- Carries the wire feeder on a welding robot's elbow, and holds the supply cables out behind it.
- Datum: a point on the boom's upper face under the feeder; x forward, y left, in mm.
- Support below: flat, x 72 to 140, y ±38; four M6 threads at x 86 and 126, y ±10.
- Feeder above, 3.8 kg: four insulating posts with M6 threads, at x -75 and 10, y ±30.
- Cable ring behind: M10 stem through the boom at x -262, y -28, held by nuts.
- Two cable clips on top, M5 screws at x 45 and -140, y 35.
- People pull on the ring: 300 N downward.
- It moves with the elbow, so keep it light.
- Spatter falls on it.
- 400 a year.

All the fixings lie in one plane, so a flat plate does the job: 410 × 90 mm, laser-cut from 8 mm 6061-T6. It needs no bends and no welds. The width takes in the feeder's posts at ±30 and the clips at 35.

The pull on the ring sets the thickness. From the support's edge to the ring is 334 mm, so 300 N makes 100 N m. On 90 × 8² / 6 = 960 mm³ that is 104 MPa, under half of the yield. The free end then sags about 14 mm. A 6 mm plate would hold too, but would sag 33 mm and let the feeder nod. The same plate in steel would weigh nearly three times as much on a moving elbow.

The clips' M5 threads are tapped straight into the plate; the other holes are plain. The outer edges are broken by 0.5 mm, for hands and for paint.

The model, in FreeCAD:

```python
"""Feeder boom. Z counts from its underside, so the datum on its upper face lies at z = 8; x and y are the datum's."""

import FreeCAD as App
import Part
from FreeCAD import Vector

CLEARANCE = {3: 3.4, 4: 4.5, 5: 5.5, 6: 6.6, 8: 9, 10: 11, 12: 13.5, 16: 18, 20: 24}  # ISO 273
CLIP_SCREW = 5


def rods(d, spots, z0, z1):
    return [Part.makeCylinder(d / 2, z1 - z0, Vector(x, y, z0)) for x, y in spots]


BOOM_BACK, BOOM_FRONT, BOOM_HALF, BOOM_PLATE = -274, 136, 45, 8
BOOM_CHAMFER = 0.5
BOOM_SCREWS = [(x, y) for x in (86, 126) for y in (-10, 10)]
FEEDER_FEET = [(x, y) for x in (-75, 10) for y in (-30, 30)]
RING_STEM = (-262, -28)
BOOM_THREADS = [(45, 35), (-140, 35)]

boom = Part.makeBox(BOOM_FRONT - BOOM_BACK, 2 * BOOM_HALF, BOOM_PLATE, Vector(BOOM_BACK, -BOOM_HALF, 0))
upright = [e for e in boom.Edges if abs(e.CenterOfMass.z - BOOM_PLATE / 2) < 0.01]
boom = boom.makeFillet(8, upright)
rims = [e for e in boom.Edges if abs(e.CenterOfMass.z - BOOM_PLATE / 2) > BOOM_PLATE / 2 - 0.01]
boom = boom.makeChamfer(BOOM_CHAMFER, rims)

holes = rods(CLEARANCE[6], BOOM_SCREWS + FEEDER_FEET, -1, BOOM_PLATE + 1)
holes += rods(CLEARANCE[10], [RING_STEM], -1, BOOM_PLATE + 1)
holes += rods(CLIP_SCREW, BOOM_THREADS, -1, BOOM_PLATE + 1)
boom = boom.cut(Part.makeCompound(holes))

result = boom
Part.show(result)
```
